- Under a CO2 incubator, this part passes the weight from the side walls to a pair of levelling feet.
- Datum: top of the housing's floor sheet, cabinet's centre and the line through the two feet, mm.
- It lies on the floor sheet and meets both walls, whose inner faces are 738 apart.
- The M10 feet come up through the floor at 340 to either side of the centre. Each screws into an M10 nut welded on top of this part, whose centring collar is 12.5 in diameter and 1.15 long.
- Room: 36 high, under a water bay, and 34 to either side of the feet's line.
- Load: 144 kg empty, 30 kg on the shelves and 1 kg of water. On an uneven bench two diagonal feet may carry it all: 175 x 9.81 / 2 = 860 N on one foot.
- Dry indoor air, occasional drips.
- 3,000 a year, two in each cabinet.

The walls push down at the ends and a foot pushes up 29 mm further in, so the rail is bent: 860 N x 29 mm = 25 N m.

I fold it from 2 mm DC01 into a shallow tray, 738 x 44 mm with edges 20 mm high. At its weakest section, through the foot's hole, the section modulus is about 390 mm³, which gives 64 MPa. A flat strip of the same width and thickness would see over 1,000 MPa there and fold up.

The long edges give that stiffness. The short ones, 36 mm wide, stand against the walls and take the spot welds that bring the weight in. The flat bottom is welded to the floor sheet.

The two holes are 12.6 mm, so the nut's 12.5 mm collar centres itself before welding. The rail is laser cut, folded, welded into the housing and powder coated with it.

CAD program (build123d, mm):

```python
"""Foot rail. Takes the weight from the side walls to the feet"""

from build123d import *

WIDTH = 740
THIN = 1
HALF = WIDTH / 2
INNER = HALF - THIN
FOOT_X = 340
RAIL = (2 * INNER, 44, 20, 2)
NUT_PILOT = (12.5, 1.15)
CUT = Mode.SUBTRACT


def drill(places, d, reach=5):
    with Locations(*places):
        Cylinder(d / 2, 2 * reach, mode=CUT)


def bent(t, corners):
    """The section of a sheet t thick that lies to the left of these square corners; inside radius t."""
    right = [Vector(c) for c in corners]
    steps = [Vector(0, 0, t).cross((b - a).normalized()) for a, b in zip(right, right[1:])]
    left = [p + a + b for p, a, b in zip(right, [Vector(), *steps], [*steps, Vector()])]
    with BuildSketch(mode=Mode.PRIVATE) as section:
        with BuildLine():
            Polyline(*right, *left[::-1], close=True)
        make_face()
        for k, (a, b) in enumerate(zip(steps, steps[1:]), 1):
            inside, outside = (left[k], right[k]) if a.cross(b).Z > 0 else (right[k], left[k])
            for corner, radius in ((inside, t), (outside, 2 * t)):
                fillet(section.vertices().sort_by_distance(corner)[0], radius)
    return section.sketch


def channel(width, deep, t, lip=0):
    """A U that opens to +y, with lips that turn in, or out if negative."""
    half = [(width / 2, 0), (width / 2, deep)] + [(width / 2 - lip, deep)] * bool(lip)
    return bent(t, [(-x, y) for x, y in half[::-1]] + half)


def tray(w, h, deep, t, lip=0):
    """A sheet on z = 0 with four edges folded up; the upper and lower one may have a lip."""
    with BuildPart(mode=Mode.PRIVATE) as part:
        extrude(Plane.XZ * channel(w, deep, t), h / 2 - 2 * t, both=True)
        extrude(Plane.YZ * channel(h, deep, t, lip), w / 2 - 2 * t, both=True)
    return part.part


with BuildPart() as part:
    add(tray(*RAIL))
    drill([Pos(x, 0) for x in (-FOOT_X, FOOT_X)], NUT_PILOT[0] + 0.1)

result = part.part
```
